- Keeps two spring-shut gripper jaws from opening while a 10 kg tool travels. A ramp on the machine presses it 5 mm to free them.
- Datum: the inner face of the gripper's lid; heights run from there into the body.
- Jaw tails: on both sides, from 0.1 to 14.1 mm, 16.8 mm apart when shut, and about 16.4 mm with a tool in the grip. To open they close in to 9.7 mm. The tool's weight presses each with about 160 N.
- Lid: a 16 mm pocket, 6 mm deep.
- Body: a 10 mm bore up to 40 mm, then a reamed 7 mm hole to the outside at 50 mm.
- Return spring: 5.5 mm outside, 39 mm long when locked, standing on the pocket's floor.
- Grease and some coolant; 150 a year.

The pin must be wide between the jaw tails when at rest and narrow when pressed. So it is a head on a thinner stem, turned from 42CrMo4 and hardened against the tails' edges.

The 15.9 mm head stands 4 mm up between the tails with 0.45 mm on each side, or about 0.25 mm once a tool is gripped. Its last 1 mm stays in the lid's pocket and is guided there, though its 0.4 mm chamfer and the pocket's 0.3 mm lead-in leave only 0.3 mm of full contact until it is pressed. The tails squeeze it from opposite sides, so the stem hardly bends.

Pressed by 5 mm, the head lies 1 mm below the tails' side of the lid. The 9 mm stem then lets them close in to 9.7 mm.

A shoulder at 40 mm stops the pin at the 7 mm hole. The 6.9 mm button stands 7 mm out of the body, so 2 mm still show when it is pressed.

The spring sits in a 6 mm bore, 34 mm deep, inside the stem. A 0.8 mm fillet eases the corner under the head.

CAD program (OpenSCAD, mm):

```openscad
// Lock pin. z runs from the head to the button; the lid's inner face, the brief's datum, lies at z = 16.

$fn = 96;
eps = 0.01;

POINT = tan(31);  // a drill's point is this many radii long
PIN_ROOT_R = 0.8;
FLAT = 16;
GRIP_BOTTOM = 66;
LOCK_D = 16;
LOCK_BITE = 4;
LOCK_STROKE = 5;
LOCK_SHOULDER = 56;
LOCK_BUTTON = [7, 7];  // diameter, length
LOCK_SPRING_D = 5.5;
LOCK_SPRING_L = 39;
LOCK_FLOOR = FLAT - 1 - LOCK_STROKE;

start = LOCK_FLOOR + LOCK_STROKE;
edge = 0.4;

module lock_pin() {
    head_r = (LOCK_D - 0.1) / 2;
    head_top = FLAT + LOCK_BITE;
    shank_r = 9 / 2;
    button_r = (LOCK_BUTTON[0] - 0.1) / 2;
    button_top = GRIP_BOTTOM + LOCK_BUTTON[1];

    rotate_extrude()
        polygon(concat(
            [
                [0, start],
                [head_r - edge, start],
                [head_r, start + edge],
                [head_r, head_top - edge],
                [head_r - edge, head_top]
            ],
            // The inside corner of the turned shoulder.
            [for (a = [0 : 7.5 : 90])
                [shank_r + PIN_ROOT_R * (1 - sin(a)), head_top + PIN_ROOT_R * (1 - cos(a))]],
            [
                [shank_r, LOCK_SHOULDER - 1],
                [button_r, LOCK_SHOULDER],
                [button_r, button_top - 1.5],
                [(LOCK_BUTTON[0] - 3) / 2, button_top],
                [0, button_top]
            ]
        ));
}

module spring_bore() {
    r = (LOCK_SPRING_D + 0.5) / 2;
    depth = LOCK_SPRING_L - LOCK_STROKE;

    translate([0, 0, start])
        rotate_extrude()
            polygon([[0, -eps], [r, -eps], [r, depth], [0, depth + POINT * r]]);
}

difference() {
    lock_pin();
    spring_bore();
}
```
